Design the lower half of a gear case for a spinning mop disc on a cleaning robot; 50,000 a year. Datum: the disc's upright axis, and the floor. "Out" means to the robot's right.

A 35 mm worm wheel turns on the axis. Its lower bearing, 10 × 19 × 5, sits from z 16 to 21, with a 10 × 17 × 3 lip seal below from z 12 to 15. The worm lies 21.1 mm ahead at z 26, along the out direction. Its motor, 20.4 wide, 15.4 high and 32 long, starts 14.5 out, with a 6 mm nose toward the worm. At the worm's other end a 5 mm bush has a 7 × 1 flange, from 6.1 to 7.1 inward. Worm thrust peaks at 29 N.

A carrier closes the case from above at z 31.9, with four 2.2 mm tapping screws: 36 out and 6.6 ahead, 16.7 inward and 28 ahead, 5.8 inward and 21.5 behind, and 17 out and 14.4 behind. The unit rises 7 mm and drops 1 along a 6.2 mm chassis post, 27.5 out and 2.5 behind. The case meets the unit's stops there: a 10 mm shoulder round the post's foot, at z 17.5, and a 9 mm washer on its top, at z 38.9. The chassis under the case is at z 15.3, with a 25 mm hole on the axis. Water drips nearby.

Wheel, worm and motor drop in from above, so the case is an open tray, injection moulded in ABS and drawn straight up. Walls are about 1.8 mm and follow the wheel and the motor, with a notch at the motor's end for its terminals.

The underside is at z 16.5. At the lowest position that becomes 15.5, still 0.2 above the chassis.

A 21.4 mm neck reaches down to z 11.5 through the chassis hole. Bearing and seal are pressed in from opposite ends, each 0.08 under size, with a shoulder between them.

Two U-shaped saddles hold the motor's nose and the bush. The bush's flange bears on a 3 mm thick saddle, which takes the 29 N; the flange offers about 19 mm², so even half of it gives only 3 MPa.

A 7.1 mm tapered hole runs along the chassis post. Four screw bosses hold the carrier on.

The part in CadQuery (millimetres):

```python
"""Right mop case. x is the robot's right, y forward and z up from the floor; the disc's axis stands at x 61, y -97."""

import math
import cadquery as cq

DRAFT, LEAST_DRAFT, GRIP = 0.7, 0.55, 2.4
THIN = 1.8
SMALL_PILOT = 1.7
SMALL_BOSS = 5
PRESS = 0.08
BOTTOM_Z = 10  # floor clearance
MOP_X = 61
MOP_Y = -97
WORM_M = 0.7
WORM_D = 8.6
WORM_L = 12
WORM_TEETH = 48
WORM_Z = 26
WORM_Y = MOP_Y + (WORM_D + WORM_M * WORM_TEETH) / 2
WORM_OFFSET = 14.5
MOP_SPLIT_Z = 31.9
MOP_MOTOR_X, WORM_BUSH_X = MOP_X + WORM_OFFSET, MOP_X - WORM_L / 2 - 0.1
MOP_SCREWS = ((97, -90.4), (44.3, -69), (55.2, -118.5), (78, -111.4))
MOP_POST, MOP_POST_D, MOP_REST_Z = (88.5, -99.5), 6, 18.5


def level(z, x=0, y=0):
    return cq.Workplane("XY", origin=(x, y, z))


def slot(y, z, d, end, x0, x1):
    """A round seat from x0 to x1 whose open side flares toward the level 'end'."""
    flare = d / 2 + 0.015 * abs(end - z)
    return (
        cq.Workplane("YZ", origin=(x0, 0, 0))
        .moveTo(y - d / 2, z)
        .threePointArc((y, z - math.copysign(d / 2, end - z)), (y + d / 2, z))
        .lineTo(y + flare, end)
        .lineTo(y - flare, end)
        .close()
        .extrude(x1 - x0)
    )


def seat(d, mouth, floor, x=0, y=0):
    """A bore that grips: straight at its floor, with a drafted lead-in before."""
    grip = floor + math.copysign(GRIP, mouth - floor)
    return (
        cq.Workplane("XZ", origin=(x, y, 0))
        .polyline([(0, floor), (d / 2, floor), (d / 2, grip), (d / 2 + 0.05 * abs(mouth - grip), mouth), (0, mouth)])
        .close()
        .revolve(360, (0, 0, 0), (0, 1, 0))
    )


MOP_WHEEL_R = WORM_M * (WORM_TEETH / 2 + 1)
FLAT_MOTOR = (20.4, 15.4, 32)  # 180 frame


def mop_body(by, bottom):
    """The room for wheel and motor, less 'by' all round, from the split down to 'bottom'."""
    w = FLAT_MOTOR[0] / 2 + 0.1 + THIN - by
    x0, x1 = WORM_BUSH_X - 8 + by, MOP_MOTOR_X + FLAT_MOTOR[2] + 0.1 + THIN - by
    wheel = (
        level(MOP_SPLIT_Z, MOP_X, MOP_Y)
        .circle(MOP_WHEEL_R + 0.8 + THIN - by)
        .extrude(bottom - MOP_SPLIT_Z, taper=LEAST_DRAFT)
    )
    motor = (
        level(MOP_SPLIT_Z, (x0 + x1) / 2, WORM_Y)
        .placeSketch(cq.Sketch().rect(x1 - x0, 2 * w).vertices().fillet(2.3 - by))
        .extrude(bottom - MOP_SPLIT_Z, taper=LEAST_DRAFT)
    )
    return wheel.union(motor)


def worm_saddles():
    """For the motor's nose and for the bush at the worm's end: from and to which x, and the diameter."""
    return (MOP_MOTOR_X - 1.6, MOP_MOTOR_X, 6.05), (WORM_BUSH_X - 4, WORM_BUSH_X - 1, 5.02)


floor = WORM_Z - FLAT_MOTOR[1] / 2
post_h = MOP_SPLIT_Z - MOP_REST_Z

case = mop_body(-0.2, floor - THIN)
case = case.union(level(MOP_SPLIT_Z).pushPoints(MOP_SCREWS).circle((SMALL_BOSS + 0.4) / 2).extrude(-7, taper=DRAFT))
case = case.union(level(MOP_SPLIT_Z, *MOP_POST).circle((MOP_POST_D + 5) / 2).extrude(-post_h, taper=DRAFT))
case = case.union(level(MOP_SPLIT_Z, MOP_POST[0] - 6, MOP_POST[1]).rect(6, 2.4).extrude(-post_h, taper=DRAFT))
case = case.cut(mop_body(THIN - 0.15, floor))

for (x0, x1, d), rear in zip(worm_saddles(), (7.5, 4.4)):
    saddle = (
        level(floor, (x0 + x1) / 2, WORM_Y + (11 - rear) / 2)
        .rect(x1 - x0, 11 + rear)
        .extrude(MOP_SPLIT_Z - floor, taper=LEAST_DRAFT)
    )
    case = case.union(saddle).cut(slot(WORM_Y, WORM_Z, d, MOP_SPLIT_Z, x0, x1))

case = case.union(level(floor, MOP_X, MOP_Y).circle(22.6 / 2).extrude(21 - floor))
case = case.union(
    level(floor - THIN, MOP_X, MOP_Y).circle(21.4 / 2).extrude(BOTTOM_Z + 1.5 - (floor - THIN), taper=DRAFT)
)
case = case.cut(seat(19 - PRESS, 21, 16, MOP_X, MOP_Y))
case = case.cut(level(15, MOP_X, MOP_Y).circle(15 / 2).extrude(1, taper=-5))
case = case.cut(seat(17 - PRESS, BOTTOM_Z + 1.5, 15, MOP_X, MOP_Y))  # for the lip seal
case = case.cut(level(MOP_REST_Z, *MOP_POST).circle((MOP_POST_D + 1.1) / 2).extrude(post_h, taper=0.6))
case = case.cut(level(MOP_SPLIT_Z).pushPoints(MOP_SCREWS).circle((SMALL_PILOT + 0.08) / 2).extrude(-7, taper=0.6))
case = case.cut(
    level(MOP_SPLIT_Z, MOP_MOTOR_X + FLAT_MOTOR[2] + 2, WORM_Y)
    .rect(8, 14)
    .extrude(WORM_Z - 2 - MOP_SPLIT_Z, taper=DRAFT)
)  # for the terminals

result = case
```
